This is the foot of a welded sensor pedestal that overhangs a survey boat's transom. x runs forward from the transom, y sideways.

- On top: 2 mm aluminium walls, outside x −245 to 170 and y ±170, with corners cut by 40 mm. They are welded on.
- Below: 3 mm side plates, outside at y ±170, are welded on too, and must end up flat against the transom.
- Deck: flat from x 24, where its rounded aft edge ends, to x 180, where it starts to rise; four M8 bolts at x 55 and 150, y ±191. The deck may sit 4 mm out, fore or aft.
- The outboard's head swings up through the part when it tilts: to x −233 near the centreline, and to y 134 at x −217. Two connectors, up to 52 mm across, stand at (95, ±70).
- A person may pull 300 N at the top, 480 mm up.
- Salt spray; 20 a year.

Its neighbours are welded aluminium, so the base is 5 mm 5052 plate, which welds well and resists salt water. The laser cuts it in one go, and its edges are deburred.

The outline stands 8 mm outside the walls at the sides and aft, and 5 mm in front: a ledge for the weld. Forward of the transom it widens to 420 mm, so that the bolts lie outside the walls, where a key reaches them.

The bolt holes are slots of 17 × 10 mm, lengthwise. An M8 bolt has 4.5 mm each way in them, so the pedestal slides forward until its side plates lie on the transom, and only then is it tightened.

One large window, 306 mm wide from x −239 to 150, passes the drive's head and the connectors. It leaves 17 mm of plate inside the walls' outer faces at the sides. Take a pull aft: 300 N × 0.48 m, over some 130 mm from the deck's aft edge to the fore bolts, is 1.1 kN, or 550 N on each.

The model, in CadQuery:

```python
"""Pedestal base."""

import cadquery as cq

TOWER_AFT = -245
TOWER_FRONT, TOWER_HALF = (170, 72), (170, 125)  # at the foot and at the top
BASE_T = 5
BASE_HALF = 210
BASE_BOLTS = [(x, side * 191) for x in (55, 150) for side in (-1, 1)]
BASE_SLOT = (17, 10)


def outline(*corners):
    """A polygon; a third number rounds that corner."""
    points = [c[:2] for c in corners]
    sketch = cq.Sketch().polygon(points + points[:1])
    for u, v, radius in (c for c in corners if len(c) > 2):
        sketch.reset().vertices(cq.NearestToPointSelector((u, v, 0))).fillet(radius)
    return sketch.reset()


aft, front, half = TOWER_AFT - 8, TOWER_FRONT[0] + 5, TOWER_HALF[0]
side = [(aft, half + 8, 10), (-20, half + 8, 20), (15, BASE_HALF, 20), (front, BASE_HALF, 12)]
window = [(aft + 14, half - 45, 10), (aft + 42, half - 17, 10), (front - 70, half - 17, 10), (front - 25, half - 62, 10)]
plate, opening = (
    cq.Workplane("XY")
    .placeSketch(outline(*[(x, -y, r) for x, y, r in corners], *corners[::-1]))
    .extrude(BASE_T)
    for corners in (side, window)
)
base = (
    plate.cut(opening)
    .pushPoints(BASE_BOLTS)
    .slot2D(*BASE_SLOT)  # it slides forward until the side plates lie on the transom
    .cutBlind(BASE_T)
)

result = base
```
